In the outlet of a grease gun, a ball and a small spring stop grease from flowing back. This part holds the spring, and all the grease must get past it. Depths are measured from the flat floor of the outlet hole, toward the opening.

- Hole: 9 mm plain for the first 1.5 mm, then M10 × 1 up to the opening at 20 mm.
- Ball: 5 mm, centred 1.8 mm from the floor on a 3.5 mm port; it lifts 1.5 mm.
- Spring: 4.4 mm outside, 0.4 mm wire; it must bear at 8.0 mm.
- A customer's pipe takes the outer 8 mm of the thread.
- The part goes in through the opening and must set the spring's length without adjustment.
- Grease at 400 bar inside and out.
- 50,000 a year.

A small threaded part with a bore is bar work, so it is turned from free-cutting steel 11SMnPb30 and zinc plated.

The plug is a cup whose nose seats on the hole's floor, round the ball. That fixes the spring's seat at 8.0 mm every time. The nose is 8.6 mm across for 2.5 mm, which carries the thread past the plain part of the hole. At 10 mm long, the plug leaves 10 mm for the pipe.

The 6.2 mm bore leaves 0.6 mm round the ball, an area of 10.6 mm² against 9.6 mm² in the port.

One sawn slot does two jobs. It takes the screwdriver, and at 2.5 mm deep it cuts through the 2 mm end wall into the bore. The opening is 1.6 mm wide and 6.2 mm long, so it reaches 0.9 mm past the spring at each end and the spring cannot block it.

CAD program (CadQuery, mm):

```python
"""Valve plug. Its nose seats round the ball at z = 0. Grease leaves by the screwdriver slot, which reaches past the spring."""

import cadquery as cq

PORT_D = 10
PLUG_L, PLUG_THREAD_L, PLUG_NOSE_D, PLUG_BORE, PLUG_BORE_L, PLUG_SLOT_W, PLUG_SLOT_H = 10, 7.5, 8.6, 6.2, 8, 1.6, 2.5

neck = PLUG_L - PLUG_THREAD_L
plug = (
    cq.Workplane("XZ")
    .polyline([
        (PLUG_BORE / 2, 0), (PLUG_NOSE_D / 2, 0), (PLUG_NOSE_D / 2, neck), (PORT_D / 2, neck + 0.7), (PORT_D / 2, PLUG_L - 0.7),
        (PLUG_NOSE_D / 2, PLUG_L), (0, PLUG_L), (0, PLUG_BORE_L), (PLUG_BORE / 2, PLUG_BORE_L),
    ])
    .close()
    .revolve(360, (0, 0, 0), (0, 1, 0))
)
slot = (
    cq.Workplane("XY", origin=(0, 0, PLUG_L - PLUG_SLOT_H))
    .box(PORT_D + 1, PLUG_SLOT_W, PLUG_SLOT_H, centered=(True, True, False))
)

result = plug.cut(slot)
```
